Used tube caps fall into a bagged bin that stands in a drawer. Design the piece that forms the bin's upright sides; two identical copies must close all four. The datum is the centre of the bin's underside.

- The floor is a tray, 182.2 x 358.2 mm outside, with rims turned up 18 mm. It fits inside the sides. Its long rims stop 21 mm short of each end, and there the floor is only 178.5 mm wide, which leaves the corners free.
- Each short end carries a bow handle: two M4 screws, 96 mm apart, 425 mm up.
- Room for the sides: 195 mm wide, 380 mm long and 495 mm high. The handles stand out 30 mm from each end and have room beyond this length.
- The full bin weighs up to 10 kg and is lifted by both handles.
- It must hold 30 l. A bag is folded over the top rim, and hands reach in.
- Spilt serum and disinfectant get on it.
- Quantity: 240 a year.

Two identical pieces make four sides if each is an L: one long side and one end. That needs one blank and one program. Stainless 304 stands up to serum and disinfectant without paint, which spot welding would burn.

The sheet is 0.91 mm thick, laser-cut and folded, and 485 mm high, which gives 31.6 l inside. Handles share 10 kg, about 50 N each, over two screws.

After the end comes a second bend and an 18 mm lap, set in by one sheet thickness. It lies flat against the inside of the other piece's long side, where the spot welds go. The long side stops 2 mm short of the corner, because the other piece's bend is round there. The floor's rims weld to the inside in the same way.

Two 4.5 mm holes take the handle. The parts are polished after welding and the edges broken, for the bag and for hands.

The part in CadQuery (millimetres):

```python
"""Bin wall. One long side and one end; its lap lies inside the other wall.

x and y count from the bin's centre, z from the floor under the machine: the bin's underside is at z = 215.
"""

import cadquery as cq

T_BIN = 0.91
CLEAR = {2: 2.4, 3: 3.4, 4: 4.5, 5: 5.5, 6: 6.6}  # ISO 273 clearance holes

PAN_Z = (165, 215)
BIN_X = 92
BIN_Y = 180
BIN_TOP = 700
BIN_LAP = 18
HANDLE_PITCH, HANDLE_Z = 96, 640

lap = T_BIN - BIN_X
wall = (
    cq.Workplane("XY", origin=(0, 0, PAN_Z[1]))
    .polyline([
        (BIN_X, 2 - BIN_Y),
        (BIN_X, BIN_Y),
        (lap, BIN_Y),
        (lap, BIN_Y - BIN_LAP),
        (lap + T_BIN, BIN_Y - BIN_LAP),
        (lap + T_BIN, BIN_Y - T_BIN),
        (BIN_X - T_BIN, BIN_Y - T_BIN),
        (BIN_X - T_BIN, 2 - BIN_Y),
    ])
    .close()
    .extrude(BIN_TOP - PAN_Z[1])
    .edges("|Z").edges(">>Y[-2]").fillet(T_BIN)
    .edges("|Z").edges(">Y").fillet(2 * T_BIN)
)

holes = (
    cq.Workplane("XZ", origin=(0, BIN_Y, HANDLE_Z))
    .rarray(HANDLE_PITCH, 1, 2, 1)
    .circle(CLEAR[4] / 2)
    .extrude(T_BIN)
)

result = wall.cut(holes)
```
